Please design the distance piece between the two bearings of the carrier roller, which holds up the top run of a rubber track.

Measured from the roller's middle plane, the bearings (15 × 32 × 9 mm) have their inner faces at 3 mm on each side. Their inner rings are about 20.4 mm outside. Between them the roller has a shoulder with a bore of 26 mm, and it turns while your piece stands still.

From each end a spacer's nose, 15.01 mm in diameter, comes through the bearing and reaches 2.5 mm past its inner face. A 12 mm axle passes through the noses. The whole stack is clamped through the inner rings with about 15 kN, and your piece has to carry that without letting the bearings be squeezed together. It sits behind sealed bearings. Quantity: 600 a year.

The clamp force must pass from one inner ring to the other, so this is a plain ring exactly as long as the gap: 6 mm.

The bore is 15.2 mm. Both spacer noses slip in with 0.19 mm of play, which keeps the ring in line for the axle while the roller is being fitted. The noses take 5 of the 6 mm and do not meet.

The outside is 20 mm. That stays within the 20.4 mm inner ring, so it cannot touch the seal or outer ring, and it leaves 3 mm all round to the turning shoulder.

Edges are broken by 0.3 mm, so the end faces measure 19.4 by 15.8 mm, or about 100 mm². Under 15 kN they see 150 MPa, which S235 carries. Turning from tube gives square, parallel ends, on which the bearings' alignment depends.

The model, in OpenSCAD:

```openscad
// Roller sleeve.

$fn = 96;

ROLLER_W = 24;
ROLLER_BEARING = [15, 32, 9];
ROLLER_SPACER_D = 20;

// A sleeve standing on z = 0, with its edges broken.
module ring(outside, bore, length, edge = 0.3) {
    ro = outside / 2;
    ri = bore / 2;
    rotate_extrude()
        polygon([
            [ri + edge, 0],
            [ro - edge, 0],
            [ro, edge],
            [ro, length - edge],
            [ro - edge, length],
            [ri + edge, length],
            [ri, length - edge],
            [ri, edge]
        ]);
}

ring(
    outside = ROLLER_SPACER_D,
    bore = ROLLER_BEARING[0] + 0.2,
    length = ROLLER_W - 2 * ROLLER_BEARING[2]
);
```
